This housing surrounds a rotating ball nut at the front of a stepper and backs up the thrust bearings. Measure from its rear seam, on the rotor's axis, forward positive.

Behind the seam is a 28 mm square bearing housing with a 24 mm bore. The front bearing's outer ring lies 1.8 mm inside it and can be touched only between 22 and 24 mm diameter. It is pressed forward with 660 N. That housing has M1.6 threads at (±12.2, ±7.8), and a 2.1 mm hole, 2.7 deep, at (−8.3, 12.1) for a 2 × 5 dowel.

At +12.6 mm sits a front flange with a 21.48 × 1.8 mm spigot. The M1.6 screws come through it, and so do four M2.5 screws on a 23 mm square that reach 4.5 mm further and carry the whole motor.

The nut's 20 mm flange spins inside. 1,000 a year, indoors.

One plain bore of 21.5 mm does two jobs: it clears the spinning 20 mm flange by 0.75 mm all round, and it centres the front flange's spigot. It leaves 3.25 mm of wall at the flats of a 28 mm square.

At the rear a spigot 23.98 mm in diameter and 1.8 mm long enters the bearing bore, and its end is the outer ring's shoulder. After its 0.3 mm chamfer it touches from 22 to 23.4 mm, about 49 mm², so 660 N presses with 13 MPa. Aluminium takes that.

I mill it from 6061 square bar, with spigot and bore in one set-up so that they run true to each other. The M2.5 threads are 6 mm deep for 4.5 mm of screw. The M1.6 screws pass through 1.8 mm holes. The dowel is bonded into a reamed hole and only sets the angle.

The model, in OpenSCAD:

```openscad
// Nut housing. z = 0 lies on the bearing housing.

$fn = 96;

EDGE = 0.3;  // broken edges and lead-ins
SEAT_PLAY = 0.02;  // comes off each spigot
PITCH_M2_5 = 0.45;
CLEAR_M1_6 = 1.8;
POINT = 0.3;  // a drill's point over its diameter
FRAME = 28;
BOLT_SQUARE = 23;
QUADRANTS = [[1, 1], [-1, 1], [-1, -1], [1, -1]];
CORNERS = [for (q = QUADRANTS) q * BOLT_SQUARE / 2];
MOUNT_TAP = 6;
FLANGE_SCREWS = [for (q = QUADRANTS) [q.x * 12.2, q.y * 7.8]];
NUT_HOUSING_L = 12.6;
NUT_HOUSING_CORNER = 1;
NUT_ROOM_D = 21.5;
BEARING_SPIGOT = 1.8;  // centres the nut housing, and is the shoulder of the outer rings
DOWEL_D = 2;
DOWEL_DEPTH = 2.7;
SEAM_DOWEL = [-8.3, 12.1];  // clocks the nut housing
MAIN_D = 24;
BOND = 0.02;  // play for adhesive
EPS = 0.01;  // overlap of cutters and joined bodies


// A chamfered mouth that widens the hole by lead on each side.
module mouth(d, lead) {
    translate([0, 0, -lead])
        cylinder(h = lead + EPS, r1 = d / 2, r2 = d / 2 + lead + EPS);
}

// A flat-bottomed hole with a chamfered mouth.
module hole(d, depth, lead = 0) {
    translate([0, 0, -depth])
        cylinder(h = depth + EPS, d = d);
    if (lead > 0)
        mouth(d, lead);
}

// A blind hole that ends in the drill's point.
module drilled(d, depth) {
    rotate_extrude()
        polygon([
            [0, -depth - POINT * d],
            [d / 2, -depth],
            [d / 2, EPS],
            [0, EPS]
        ]);
}

// A blind metric thread, drilled one and a half pitches deeper.
module tapped(d, pitch, depth) {
    drilled(d - pitch, depth + 1.5 * pitch);
    hole(d, depth);
}

// Reamed, with a lead-in, and drilled a little deeper.
module dowel_hole(d, depth) {
    drilled(DOWEL_D - 0.2, depth + 0.5);
    hole(d, depth, 0.15);
}

module frame_section(corner) {
    hull() {
        square([FRAME, FRAME - 2 * corner], center = true);
        square([FRAME - 2 * corner, FRAME], center = true);
    }
}

// A spigot below z = 0 with a chamfered end.
module spigot(d, length) {
    rotate_extrude()
        polygon([
            [0, -length],
            [d / 2 - EDGE, -length],
            [d / 2, -length + EDGE],
            [d / 2, EPS],
            [0, EPS]
        ]);
}


difference() {
    union() {
        linear_extrude(NUT_HOUSING_L)
            frame_section(NUT_HOUSING_CORNER);
        spigot(MAIN_D - SEAT_PLAY, BEARING_SPIGOT);
    }
    translate([0, 0, NUT_HOUSING_L]) {
        hole(NUT_ROOM_D, NUT_HOUSING_L + BEARING_SPIGOT + EPS, EDGE);
        for (p = CORNERS)
            translate(p)
                tapped(2.5, PITCH_M2_5, MOUNT_TAP);
        for (p = FLANGE_SCREWS)
            translate(p)
                hole(CLEAR_M1_6, NUT_HOUSING_L + EPS);
    }
    translate(SEAM_DOWEL)
        rotate([180, 0, 0])
            dowel_hole(DOWEL_D + BOND, DOWEL_DEPTH);
}
```
